One shaft carries a pump's impeller, its motor's rotor and a fan. Positions run from the front of the impeller's hub toward the fan:

- 0 to 28: impeller, bore Ø22 H7, 6 mm key; ahead of it a 3 mm washer and an M16 locknut, 19.6 high
- 28 to 62: seal for Ø28; slinger at 77
- 94.5 to 104.5: lip seal, Ø30
- 107 to 126: bearing 6306, takes thrust
- 170 to 290: rotor core, bore Ø37 -0.03/+0.04, must grip hot
- 319 to 335: floating bearing 6206
- 342 to 349: lip seal, Ø28
- 354 to 380: fan, bore Ø24, flat 10 off-axis
- 401: cowl

Torque is 13.2 N·m at 2,900 rpm, 30 at starting. Water at 70 °C loads the impeller at 12 with 330 N sideways and 740 N toward the fan; its front ring, at -16, rubs after 0.25 mm. The two-pole field crosses the shaft. 6,000 yearly.

Bending matters most, because the impeller overhangs its bearing by 104.5 mm. Taken as Ø28 throughout, the shaft gives 330 × 104.5² × 315 / (3 × 210,000 × 30,200) = 0.06 mm there and about 0.08 mm at the front ring, out of 0.25 mm.

Stainless 420 resists the water and is magnetic, which the rotor's field needs. The shaft is turned, keyway and flat are milled, and all seats but the fan's are ground. Undercuts 0.3 mm deep let the wheel run out at the ground shoulders.

Diameters rise from both ends toward a Ø40 collar ahead of the rotor, so no seat blocks another. The rotor's seat is Ø37.08, a shrink fit in every core within its limits. The front lip seal runs on Ø29.9, so the bearing passes over that land without scoring it.

A circlip in a Ø28.6 groove ahead of the 6306 passes the 740 N to its inner ring. The M16 end is 26 mm long, for 22.6 mm of washer and nut.

The part in CadQuery (millimetres):

```python
"""Shaft. One piece from the impeller's thread to the fan's flat.

x runs toward the fan from 5 mm behind the front of the impeller's hub, so a position in the brief is x + 5.
"""

import math
import cadquery as cq

IMPELLER_X = 7  # middle of the impeller's outlet
HUB_FRONT_X, HUB_BACK_X = [IMPELLER_X + x for x in (-12, 16)]
KEY_W = 6
KEY_L = 20
KEY_X = IMPELLER_X + 3
KEY_DEPTH = 3.5
BEARING_WALL_X = 89
SHAFT_TIP_X, SHAFT_END_X, THREAD_RELIEF = HUB_FRONT_X - 26, 380, 3.5
NUT_THREAD, IMPELLER_SEAT_D, SEAL_D, JOURNAL_D, ROTOR_SEAT_D, FAN_SEAT_D = 16, 22, 28, 30, 37, 24
FRONT_COLLAR_D, REAR_COLLAR_D, THREAD_RELIEF_D = 40, 36, 13
LIP_LAND_D = 29.9  # h11 for the front lip seal; the bearing passes over it without scoring it
SHAFT_FITS = {IMPELLER_SEAT_D: -0.03, SEAL_D: 0, LIP_LAND_D: 0, JOURNAL_D: 0.01, ROTOR_SEAT_D: 0.08}  # ground: a slip fit, seal lands, k5, a shrink fit
UNDERCUT_W, UNDERCUT_DEPTH = 2, 0.3  # run-out for the wheel at each ground shoulder
CENTRE_D, CENTRE_MOUTH, CENTRE_DEPTH = 2.5, 5.3, 5  # DIN 332 A
FRONT_BEARING = dict(x=102, w=19)  # 6306
REAR_BEARING = dict(x=314, w=16)  # 6206
SHAFT_CLIP = dict(groove=28.6, slot=1.6)  # DIN 471 30
FAN_CLIP = dict(groove=22.9, slot=1.3)  # DIN 471 24
CORE_X = 165
CORE_L = 120
FAN_X = 349
FAN_HUB_L = 26
FAN_FLAT = 10


def turned(points):
    """A body round x, from its half section (x, radius)."""
    return cq.Workplane("XY").polyline(points).close().revolve(360, (0, 0, 0), (1, 0, 0))


def band(x0, x1, d0, d1):
    """A plain ring between two stations and two diameters."""
    return turned([(x0, d0 / 2), (x1, d0 / 2), (x1, d1 / 2), (x0, d1 / 2)])


def centre_hole(x, way):
    """A centre hole from the end face at x, drilled that way along the shaft."""
    r, cone = CENTRE_D / 2, (CENTRE_MOUTH - CENTRE_D) / 2 / math.tan(math.radians(30))
    return turned([(x, 0), (x, CENTRE_MOUTH / 2), (x + way * cone, r), (x + way * CENTRE_DEPTH, r), (x + way * (CENTRE_DEPTH + 0.6 * r), 0)])


def shaft_profile():
    """The shaft's outline (x, radius) from the impeller's thread to the fan's end, without its grooves."""
    front, rear = FRONT_BEARING["x"] + FRONT_BEARING["w"], REAR_BEARING["x"]
    nut, fan, collar, rear_collar = NUT_THREAD / 2, FAN_SEAT_D / 2, FRONT_COLLAR_D / 2, REAR_COLLAR_D / 2
    hub, seal, land, journal, core = [(d + fit) / 2 for d, fit in SHAFT_FITS.items()]
    thread_end, land_x, journal_x, journal_end = HUB_FRONT_X + THREAD_RELIEF, BEARING_WALL_X - 1, FRONT_BEARING["x"], rear + REAR_BEARING["w"]
    return [(SHAFT_TIP_X, nut - 1.5), (SHAFT_TIP_X + 1.5, nut), (thread_end, nut), (thread_end, hub - 0.5), (thread_end + 0.5, hub),
            (HUB_BACK_X, hub), (HUB_BACK_X, seal - 0.7), (HUB_BACK_X + 2, seal), (land_x - 2.5, seal), (land_x, land), (journal_x - SHAFT_CLIP["slot"], land), (journal_x, journal),
            (front, journal), (front, collar - 0.5), (front + 0.5, collar), (CORE_X - 0.5, collar), (CORE_X, collar - 0.5), (CORE_X, core),
            (CORE_X + CORE_L, core), (CORE_X + CORE_L + 2, rear_collar), (rear - 0.5, rear_collar), (rear, rear_collar - 0.5), (rear, journal),
            (journal_end, journal), (journal_end + 2, seal), (FAN_X - 2, seal), (FAN_X, seal - 0.5), (FAN_X, fan), (SHAFT_END_X - 1, fan), (SHAFT_END_X, fan - 1)]


def shaft_grooves():
    """Each groove's two stations and its root diameter."""
    def undercut(x, way, seat):
        return x, x + way * UNDERCUT_W, seat - 2 * UNDERCUT_DEPTH

    return {"thread relief": (HUB_FRONT_X, HUB_FRONT_X + THREAD_RELIEF, THREAD_RELIEF_D),
            "impeller seat undercut": undercut(HUB_BACK_X, -1, IMPELLER_SEAT_D),
            "front journal undercut": undercut(FRONT_BEARING["x"] + FRONT_BEARING["w"], -1, JOURNAL_D),
            "bearing circlip groove": (FRONT_BEARING["x"] - SHAFT_CLIP["slot"], FRONT_BEARING["x"], SHAFT_CLIP["groove"]),
            "rotor seat undercut": undercut(CORE_X, 1, ROTOR_SEAT_D),
            "rear journal undercut": undercut(REAR_BEARING["x"], 1, JOURNAL_D),
            "fan circlip groove": (FAN_X + FAN_HUB_L, FAN_X + FAN_HUB_L + FAN_CLIP["slot"], FAN_CLIP["groove"])}


shaft = turned([(SHAFT_TIP_X, 0), *shaft_profile(), (SHAFT_END_X, 0)])
for x0, x1, root in shaft_grooves().values():
    shaft = shaft.cut(band(x0, x1, root, FRONT_COLLAR_D))
shaft = shaft.cut(centre_hole(SHAFT_TIP_X, 1)).cut(centre_hole(SHAFT_END_X, -1))

keyway = (
    cq.Workplane("XY", origin=(KEY_X, 0, IMPELLER_SEAT_D / 2 - KEY_DEPTH))
    .slot2D(KEY_L, KEY_W)
    .extrude(KEY_W)
)
fan_flat = (
    cq.Workplane("XY", origin=(FAN_X, 0, FAN_FLAT))
    .box(SHAFT_END_X - FAN_X, FAN_SEAT_D, 3, centered=(False, True, False))
)

result = shaft.cut(keyway).cut(fan_flat)
```
